Inside a robot's hollow foot, a 5.4 mm bundle of wires from the supply socket must be tied down so that a tug of up to 50 N never reaches the socket's joints. The anchor crosses a Ø120 mm opening, 36 mm from its centre, with the bundle passing over its middle at right angles. Its seats are two pockets 10 mm wide with round ends, each with an M3 thread, 108 mm apart; a gasketed cover lies 4.5 mm below the seats, and the button heads take 1.65 mm of that. The place is dry. Yearly need: 500.

A flat bar across the opening is enough, so I laser cut it from 2.5 mm 6061. With the 1.65 mm screw heads it takes 4.15 of the 4.5 mm available.

The ends are 9 mm wide and rounded, to drop into the 10 mm pockets, with 3.4 mm holes 108 mm apart. Two slots, 3.5 × 2 mm and 8 mm apart, let a cable tie loop round the bundle and the bar.

The slots would leave only 5.5 mm of a 9 mm bar, just where it bends most. I widen the middle to 13 mm, which leaves 9.5. A 50 N tug then gives 25 N × 50 mm / 9.9 mm³ = 126 MPa, under half the yield of 6061-T6.

The model, in build123d:

```python
"""Cable clamp."""

from build123d import *

CLEAR = {2.5: 2.9, 3: 3.4, 4: 4.5, 5: 5.5, 6: 6.6, 8: 9}
BRIDGE_T = 2.5
CLAMP_SPAN = 108
CLAMP_SLOT = 10


def clamp_spots():
    return [(0, CLAMP_SPAN / 2), (0, -CLAMP_SPAN / 2)]


with BuildPart() as bar:
    with BuildSketch():
        SlotCenterToCenter(CLAMP_SPAN, CLAMP_SLOT - 1, rotation=90)
        SlotCenterToCenter(CLAMP_SPAN / 3, CLAMP_SLOT + 3, rotation=90)
        with GridLocations(0, 8, 1, 2):  # slots for the tie
            SlotOverall(3.5, 2, mode=Mode.SUBTRACT)
        with Locations(*clamp_spots()):
            Circle(CLEAR[3] / 2, mode=Mode.SUBTRACT)
    extrude(amount=BRIDGE_T)

result = bar.part
```
